A camera car's steering has a spring-loaded overload clutch, and this piece holds up the lower end of its spring and sets the preload. It sits on an upright tube, free to turn on its post, with an outside thread M14 x 1. The spring is 26 mm outside and 19.6 mm inside, has a rate of 20 N/mm and presses down with 280 N in the normal position, rising to about 380 N when the clutch opens by 5 mm. The arm on which its upper end bears turns as the clutch opens. The spring must stay centred on the tube. The chassis lies 6 mm below the spring's end, and a fitter has to reach the piece from the side to adjust it. It gets wet; 100 are needed a year.

A threaded ring on the tube does both jobs: it carries the spring, and turning it sets the preload. With 1 mm of pitch and 20 N/mm, each turn changes the force by 20 N, which is a fine enough step.

The flange is 27 mm across, so it supports the whole 26 mm coil, but for 1 mm of its outer edge at each notch in the rim. It is 2.5 mm thick, which keeps 3.5 mm clear of the chassis. Above it a spigot of 19 mm, 3 mm high, enters the spring with 0.3 mm a side and keeps it off the tube.

The ring can't be adjusted by hand. At a friction of 0.15, turning it against 280 N takes about 0.85 N m, or 63 N at the rim, too much for fingers on a smooth edge. The rim therefore has six notches, 3 mm wide and 1.5 mm deep, for a hook spanner.

Friction alone wouldn't hold its setting. When the clutch opens, the twisting spring can drag the ring with up to 0.65 N m at 380 N, and the thread then resists loosening with only 0.38 N m. The ring is therefore set in low-strength thread lock, renewed after each adjustment. As the tube would turn with the locked ring, the tube's designer is asked for two flats, 13 mm across, at its bare upper end, so that a spanner can hold it meanwhile.

The thread runs through flange and spigot, 5.5 mm in all. At 380 N its shear stress is only a few MPa, so aluminium 6061-T6 is ample. It does not rust, so it is left bare. For a hundred round pieces a year, turning from bar needs no tooling, and the notches are milled afterwards.

The part in FreeCAD (millimetres):

```python
"""Saver ring. Its axis is z; heights are from the ground, with the top of the chassis at 66 and the spring's end at 72."""

import FreeCAD as App
import Part
from FreeCAD import Vector

SAVER_SEAT = 72
SAVER_RING_OUT = [(13, 69.5), (13.5, 70), (13.5, SAVER_SEAT), (9.5, SAVER_SEAT), (9.5, 74.5), (9, 75)]
SAVER_RING_BORE = [(7, 69.5), (7, 75)]  # M14 x 1, set in low-strength thread lock
SAVER_RING_NOTCHES = (6, 3, 1.5)  # for a hook spanner: count, width, depth


def turned(outside, bore):
    """The half section of a turned piece."""
    path = [*outside, *bore[::-1]]
    points = [Vector(r, 0, z) for r, z in path]
    return Part.Face(Part.makePolygon(points + points[:1]))


outside = SAVER_RING_OUT
bore = SAVER_RING_BORE

part = turned(outside, bore).revolve(Vector(0, 0, 0), Vector(0, 0, 1), 360)

count, wide, deep = SAVER_RING_NOTCHES
notch = Part.makeBox(2 * deep, wide, 10, Vector(outside[1][0] - deep, -wide / 2, SAVER_SEAT - 5))
for i in range(count):
    part = part.cut(notch.rotated(Vector(0, 0, 0), Vector(0, 0, 1), i * 360 / count))

result = part
Part.show(result)
```
